Lid for the speed controller on each arm of a spray drone, 80,000 a year. It is hosed down daily and must help the case reach IP66.

Datum: the middle of the seam; x toward the motor, z up. The tray's rim is 170 x 70 mm and lies at z = -1.6. On it sits a foam gasket 2.5 mm thick and 4.5 mm wide, to be squeezed to 1.6. Four M3 threads stand at (±77, ±25), in bosses that end at z = 0.

Capacitors need clear space up to z = 18 over x = -60 to -16, y = ±23. Motor terminals at x = 64, y = -12.5, 0 and 12.5 reach z = 12. Their three leads leave through the end at x = 85, z = 8, in a rubber grommet 37.6 mm wide, which reaches z = 13.7; the lid goes on after they are screwed down. A status light shines up at x = -74. The electronics give off heat.

The lid should shed heat as well as water, so it is die-cast in A380 with a 2.2 mm wall and sloping sides. Only under the eight shallow grooves in the top of the capacitor hump is the wall thinner, 1.4 mm.

A flat lid high enough for the capacitors would be tall everywhere. I keep the deck at 10 mm above the seam and raise two humps: 21 mm over the capacitors and 17 mm over the terminals. Eleven fins, 9 mm high, fill the deck between them.

Four bosses run down to the seam and meet the tray's bosses metal to metal, so the screws can't crush the gasket below 1.6 mm. They have 3.4 mm holes, drilled from the flat deck, where a sealing washer can sit.

The notch for the grommet is 37.2 mm wide, which squeezes the rubber, and is open at the seam, so the lid drops over leads that are already connected. An 8 mm hole lets the status light out and needs a sealed lens.

CAD program (build123d, mm):

```python
"""Controller lid. Heights count from the axis of the arm's tube: the seam, z = 0 in the brief, lies at z = 52 here."""

import math
from functools import cache
from itertools import combinations
from build123d import *

ESC_L = 170
ESC_W = 70
ESC_SEAM = 52
ESC_LID_SCREWS = [(x, y) for x in (-77, 77) for y in (-25, 25)]
ADD, CUT, KEEP = Mode.ADD, Mode.SUBTRACT, Mode.INTERSECT
END = Plane.YZ  # sketch y, z; rises toward +x


def tan(angle):
    return math.tan(math.radians(angle))


def both(points):
    """A half outline with its mirror image about the sketch's y axis."""
    return [*points, *[(-p[0], *p[1:]) for p in reversed(points) if p[0]]]


def turned_over(face):
    return -face if face.inner_wires() else Face(Wire([edge.reversed() for edge in reversed(face.outer_wire().order_edges())]))


def outline(points, radius=0):
    """A polygon with round corners; a third number is that corner's own radius."""
    corners = []
    for last, p, following in zip(points[-1:] + points, points, points[1:] + points[:1]):
        r, at = p[2] if len(p) > 2 else radius, Vector(p[:2])
        back, on = ((Vector(q[:2]) - at).normalized() for q in (last, following))
        lead = r / tan(back.get_angle(on) / 2) if r else 0
        corners.append((at + back * lead, at + on * lead, -back))
    edges = []
    for (start, end, way), following in zip(corners, corners[1:] + corners[:1]):
        edges += [Edge.make_tangent_arc(start, way, end)] if start != end else []
        edges += [Edge.make_line(end, following[0])] if end != following[0] else []
    face = Face(Wire(edges))
    return face if face.normal_at().Z > 0 else turned_over(face)


def discs(d, *places):
    with BuildSketch(mode=Mode.PRIVATE) as s:
        with Locations(*(places or [(0, 0)])):
            Circle(d / 2)
    return s.sketch


def slots(length, width, places, angle=0):
    with BuildSketch(mode=Mode.PRIVATE) as s:
        with Locations(*places):
            SlotOverall(length, width, rotation=angle)
    return s.sketch


def pad(sketch, z0, z1, draft=1.0, on=Plane.XY, mode=ADD):
    """Draws the sketch from height z0 to z1, narrowing by the draft angle."""
    way = math.copysign(1, z1 - z0)
    faces = [(face if face.normal_at().Z * way > 0 else turned_over(face)).moved(on.location * Pos(0, 0, z0)) for face in sketch.faces()]
    return extrude(faces, abs(z1 - z0), on.z_dir * way, taper=draft, mode=mode)


def pocket(sketch, z0, z1, draft=1.0, on=Plane.XY):
    pad(sketch, z0, z1, draft, on, CUT)


def turned(profile, on=Plane.XY, mode=ADD, radius=0):
    """Revolves an outline of (radius, height) about the plane's normal."""
    section = outline(profile, radius).moved(on.location * Plane.XZ.location)
    return revolve(section, Axis(on.origin, on.z_dir), mode=mode)


@cache
def facets(points):
    """The planes (outward normal, distance) of the convex body that the points span."""
    planes = {}
    for a, b, c in combinations(points, 3):
        u, v = ([q - p for p, q in zip(a, other)] for other in (b, c))
        n = [u[k - 2] * v[k - 1] - u[k - 1] * v[k - 2] for k in range(3)]
        depth = [n[0] * (x - a[0]) + n[1] * (y - a[1]) + n[2] * (z - a[2]) for x, y, z in points]
        if any(n) and (min(depth) > -1e-6 or max(depth) < 1e-6):
            normal = Vector(n).normalized() * (1 if max(depth) < 1e-6 else -1)
            planes[tuple(round(k, 6) for k in normal)] = normal, normal.dot(Vector(a))
    return list(planes.values())


def bounded(planes, wall=0.0, radius=0.0):
    """The convex body behind the planes, less a wall, with its edges rounded."""
    body = Solid.make_box(4000, 4000, 4000, Plane((-2000, -2000, -2000)))
    for n, distance in planes:
        body = body.split(Plane(n * (distance - max(wall, radius)), z_dir=n), Keep.BOTTOM)
    return body.offset_3d([], radius - wall) if radius else body


def faceted(points, wall=0.0, radius=0.0):
    return bounded(facets(tuple(points)), wall, radius)


def half_space(plane):
    """All that lies on the side of the plane to which its normal points."""
    return Solid.make_box(3000, 3000, 1500, Plane(plane.from_local_coords((-1500, -1500, 0)), plane.x_dir, plane.z_dir))


def drilled(at, along, d, depth, **more):
    return dict(at=tuple(Vector(at)), along=tuple(Vector(along).normalized()), d=d, depth=depth, **more)


def drill(plan):
    """Cuts a list of drilled, reamed and tapped holes."""
    cutters = []
    for h in plan:
        r, plane = h.get("ream", h["d"]) / 2, Plane(h["at"], z_dir=h["along"])
        mouth = [(h["tap"] / 2, -1), (h["tap"] / 2, h["tap_depth"]), (r, h["tap_depth"])] if "tap" in h else [(r, -1)]
        cutters.append(turned([(0, -1), *mouth, (r, h["depth"]), (0, h["depth"] + r / tan(59))], plane, Mode.PRIVATE))
    add(cutters, mode=CUT)


SIDES = (1, -1)
LID_DECK, HUMP_TOP, LENS_X, FIN_FIRST, FIN_PITCH = 62, 73, -74, -6, 5.6
ESC_LID_HOLES = [*[drilled((x, y, LID_DECK), (0, 0, -1), 3.4, 12) for x, y in ESC_LID_SCREWS], drilled((LENS_X, 0, LID_DECK), (0, 0, -1), 8, 4)]
GROMMET_HALF = 18.6
GROMMET_TOP = 65.5


def lid_bodies(wall):
    """The deck, and the humps over the capacitors and over the terminals."""
    half, side = ESC_L / 2, ESC_W / 2
    box = lambda rows: [(x, s * y, z) for x0, x1, y, z in rows for x in (x0, x1) for s in SIDES]
    return [faceted(box(rows), wall) for rows in ([(-half - 0.2, half + 0.2, side + 0.2, 48), (0.4 - half, half - 0.4, side - 0.4, 58), (2 - half, half - 2, side - 4, LID_DECK)],
                                                  [(-66, -11, 31, 48), (-65, -12, 29, 66), (-62, -14, 25, HUMP_TOP)], [(54, half - 0.6, 23, 48), (56, half - 1.6, 21, 69)])]


def phase_notch(squeeze=0.0):
    """Open at the seam, so that the lid goes on after the phase leads are screwed down."""
    return outline(both([(GROMMET_HALF + squeeze, ESC_SEAM), (GROMMET_HALF - 0.6 + squeeze, GROMMET_TOP + squeeze, 4)]))


machined = True

with BuildPart() as p:
    add(lid_bodies(0))
    add(lid_bodies(2.2), mode=CUT)
    add(half_space(Plane.XY.offset(ESC_SEAM)), mode=KEEP)
    pocket(phase_notch(), ESC_L / 2 - 6, ESC_L / 2 + 1, 0, END)
    pad(discs(7, *ESC_LID_SCREWS), LID_DECK - 1, ESC_SEAM, 2)
    pad(slots(58, 2.8, [(FIN_FIRST + FIN_PITCH * k, 0) for k in range(11)], 90), LID_DECK - 1, 71, 3)
    pocket(slots(46, 2.8, [(FIN_FIRST - FIN_PITCH * (k + 0.5), 0) for k in range(2, 10)], 90), HUMP_TOP, HUMP_TOP - 0.8, 10)  # the fins run on over the hump, as shallow ribs
    if machined:
        drill(ESC_LID_HOLES)

result = p.part
```
